Filler lid for a pesticide tank, opened by a gloved hand many times a day.

Datum is the centre of the tank's neck, z up. The welded collar is 118 x 210 mm outside with 29 mm corners, and its top is at z = 3. A sealing bead near its edge rises to z = 5.9. It presses 2.4 mm into a foam gasket, 8 mm thick, 123.4 x 213.4 mm outside with a 100 x 192 mm opening, which the lid holds.

Behind, at y = 115, z = -4, a 3 mm pin runs through two collar lugs, each 4.4 mm wide, at x = ±11. In front the collar has five barbs, 4 mm wide at 11 mm pitch, with tips at y = -108.9 and undersides at z = -16. The gasket pushes up with 40 N, half of it at the front. A vent valve needs a 6 mm hole in a 2.5 mm wall.

4,000 a year.

The lid is a shallow tray, 128 x 218 mm and 14 mm high, with a 2.5 mm wall. Its skirt comes down 3 mm past the collar's top, so rain runs off outside the seal. The gasket lies under the roof, round two troughs sunk 8 mm into the top. They stiffen the lid against the gasket's push and leave a ridge between them.

The catch is part of the lid: a leaf 56 mm wide and 1.4 mm thick, with five eyes that snap over the barbs. Each barb bites about 1.4 mm, so at 16 mm length the leaf strains 1.5 x 1.4 x 1.4 / 16² = 1.1 per cent. Polypropylene takes that day after day and resists pesticide. A lip at the bottom gives the glove something to pull.

Two hinge lugs stand outside those of the collar. The vent's hole is at the rear.

It is injection moulded, with one slide for the eyes and the lip. The hinge hole is drilled.

The part in FreeCAD (millimetres):

```python
"""Lid."""

import math
import FreeCAD as App
import Part
from FreeCAD import Vector

X = Vector(1, 0, 0)
Z = Vector(0, 0, 1)
BOTH = (1, -1)


def tan(angle):
    return math.tan(math.radians(angle))


DRAFT = 1
WALL = 2.5
RING_LOW = -16
LID_W, LID_L, LID_R, LID_H, LID_HINGE, LID_LUG_X, LID_LUG_W, LID_PIN_D = 128, 218, 33, 14, (115, -4), 11, 4.4, 3
CATCH_Y, CATCH_W, CATCH_T, CATCH_LOW, CATCH_LIP = 1 - LID_L / 2, 56, 1.4, -23, 5
BARB_X = range(-22, 23, 11)
BARB_W = 4
BARB_H = 7
VENT_AT, VENT_D = (0, 88), 6


def outline(w, l, z, r=0, at=(0, 0)):
    """A rectangular wire about the point at, with corners of radius r."""
    x0, x1 = at[0] - w / 2, at[0] + w / 2
    y0, y1 = at[1] - l / 2, at[1] + l / 2
    if not r:
        corners = [Vector(x0, y0, z), Vector(x1, y0, z), Vector(x1, y1, z), Vector(x0, y1, z)]
        return Part.makePolygon(corners + corners[:1])
    return Part.Wire([
        Part.makeLine(Vector(x1, y0 + r, z), Vector(x1, y1 - r, z)),
        Part.makeCircle(r, Vector(x1 - r, y1 - r, z), Z, 0, 90),
        Part.makeLine(Vector(x1 - r, y1, z), Vector(x0 + r, y1, z)),
        Part.makeCircle(r, Vector(x0 + r, y1 - r, z), Z, 90, 180),
        Part.makeLine(Vector(x0, y1 - r, z), Vector(x0, y0 + r, z)),
        Part.makeCircle(r, Vector(x0 + r, y0 + r, z), Z, 180, 270),
        Part.makeLine(Vector(x0 + r, y0, z), Vector(x1 - r, y0, z)),
        Part.makeCircle(r, Vector(x1 - r, y0 + r, z), Z, 270, 360),
    ])


def pad(w, l, z0, z1, r=0, draft=0, at=(0, 0)):
    """The outline carried from z0 to z1, narrowing by the draft on its way."""
    inward = abs(z1 - z0) * tan(draft)
    foot = outline(w, l, z0, r, at)
    end = outline(w - 2 * inward, l - 2 * inward, z1, r - inward if r else 0, at)
    return Part.makeLoft([foot, end], True, True)


def lid_form(inset):
    top = LID_H - inset
    form = pad(LID_W - 2 * inset, LID_L - 2 * inset, 0, top, LID_R - inset, 2)
    form = form.makeFillet(4 - inset, [e for e in form.Edges if e.CenterOfMass.z > top - 0.01])
    return form.cut([pad(32 + 2 * inset, 156 + 2 * inset, LID_H, LID_H - 8 - inset, 6 + inset, 10, (k * 22, 0)) for k in BOTH])


def catch_eyes():
    return [
        Part.makeBox(BARB_W + 1.4, CATCH_T / 2 + 5, BARB_H, Vector(x - BARB_W / 2 - 0.7, CATCH_Y - 5, RING_LOW))
        for x in BARB_X
    ]


def lid_moulding():
    lid = lid_form(0).cut(lid_form(WALL))
    added = []
    for k in BOTH:
        for z in (7, -8):
            added.append(pad(LID_LUG_W, 11.5, 0, z, draft=0.6, at=(k * (LID_LUG_X + LID_LUG_W + 0.2), LID_HINGE[0] - 1.75)))
    added.append(pad(CATCH_W, CATCH_T, 0, CATCH_LOW, draft=0.6, at=(0, CATCH_Y)))
    lip = pad(CATCH_W - 2, 1.6, -CATCH_Y, CATCH_LIP - CATCH_Y, draft=DRAFT, at=(0, CATCH_LOW + 1.3))
    added.append(lip.rotated(Vector(0, 0, 0), X, 90))
    lid = lid.multiFuse(added).removeSplitter()
    lid = lid.cut(catch_eyes())
    return lid.cut(Part.makeCylinder(VENT_D / 2, WALL, Vector(*VENT_AT, LID_H - WALL)))


blank = lid_moulding()
pin_hole = Part.makeCylinder((LID_PIN_D + 0.2) / 2, 2 * LID_LUG_X + 14.6, Vector(LID_LUG_X + 7.3, *LID_HINGE), -X)

result = blank.cut(pin_hole).removeSplitter()
Part.show(result)
```
